- Pivot between a scissor lift's screw drive and two arms, carried at one end only.
- Datum: mouth of the steel seat in the drive, measured outward; mm.
- Seat: 20 mm bore, 19 deep, with an M6 thread through its floor.
- Near arm: dry bush, 20 mm bore, 1.7 to 21.7. Far arm: the same bore, 27.4 to 47.4, with the arm's outer face at 51.4. Both turn 21.5 degrees a lift and need 0.2 end play.
- Load in one direction: 1.6 kN from the near arm, 2.0 kN from the far one; 1.7 times that if the lift jams.
- Body covers begin 8 beyond the far arm.
- Goes in from outside as the last joint of the lift, and must come out again for service.
- 4,000 a year, four per robot.

The pin is a cantilever, so bending at the seat's mouth decides it. The arms pull at 11.7 and 37.4 mm: 1.6 x 11.7 + 2.0 x 37.4 = 94 N m. With a 6.6 mm hole through it, the 19.96 mm section has a modulus of 771 mm³, which gives 122 MPa, and 207 MPa in a jam. 42CrMo4 leaves a good margin. The pin is turned from bar and blackened.

An M6 screw through the middle draws it onto the seat's floor, and one key takes the screw out again from outside. The pin's length under the head is 19 + 51.4 + 0.2 = 70.6 mm. The head therefore stops 0.2 mm short of the far arm, however tight the screw is.

With the screw out, a plain pin would offer only a rim 2.5 mm thick to grip, with a gap of 0.2 mm behind it, and couldn't be pulled for service. The 11 mm counterbore for the screw's head is therefore tapped M12x1, 6 mm deep, to take a puller bolt; the 3 mm left below the thread are the tap's run-out. The M6 screw's head, 10 mm across, still passes.

The head is 30 mm across and only 2.5 mm thick, to stay inside the covers. The screw's head sinks 9 mm into the pin, where bending is small. A long chamfer at the tip finds the bushes.

The model, in build123d:

```python
"""Middle pin. z = 0 is the underside of its head, 51.6 outward of the seat's mouth; +z points outward."""

from build123d import *

CLEAR = {3: 3.4, 4: 4.5, 5: 5.5, 6: 6.6, 8: 9, 10: 11}
PIN = 20
PIN_PLAY = 0.04
BUSH_FLANGE = 1.5
END_PLAY = 0.2
BOSS_L = 24
CARRIAGE_Y = 82  # the seat's mouth, from the middle of the lift
INNER_Y = CARRIAGE_Y + END_PLAY + BUSH_FLANGE  # inner face of the inner arms' bosses
OUTER_Y = INNER_Y + BOSS_L + END_PLAY + BUSH_FLANGE
ARMS_Y = OUTER_Y + BOSS_L
LINER_BORE = 19
PIN_SINK = (11, 9)
PULLER_TAP = (12, 6)  # M12x1 in the mouth of that counterbore, for a bolt that draws the pin out


def top(z):
    """The plane at height z to sketch on and drill from; it faces +z."""
    return Plane.XY.offset(z)


PIN_R = (PIN - PIN_PLAY) / 2
MIDDLE_PIN_L = ARMS_Y + END_PLAY - CARRIAGE_Y + LINER_BORE  # its screw draws it onto the seat's floor, and the arms keep their end play
MIDDLE_PIN_PROFILE = [(14, 2.5), (15, 1.5), (15, 0), (PIN_R, 0), (PIN_R, 2 - MIDDLE_PIN_L), (PIN_R - 1, -MIDDLE_PIN_L)]


def pin(profile):
    with BuildPart() as part:
        with BuildSketch(Plane.XZ):
            Polygon((0, profile[0][1]), *profile, (0, profile[-1][1]), align=None)
        revolve(axis=Axis.Z)
    return part.part


with BuildPart() as part:
    add(pin(MIDDLE_PIN_PROFILE))
    with Locations(top(MIDDLE_PIN_PROFILE[0][1])):
        CounterBoreHole(CLEAR[6] / 2, PIN_SINK[0] / 2, PIN_SINK[1])
        Cylinder(PULLER_TAP[0] / 2, PULLER_TAP[1], align=(Align.CENTER, Align.CENTER, Align.MAX), mode=Mode.SUBTRACT)  # thread, drawn at its nominal diameter

result = part.part
```
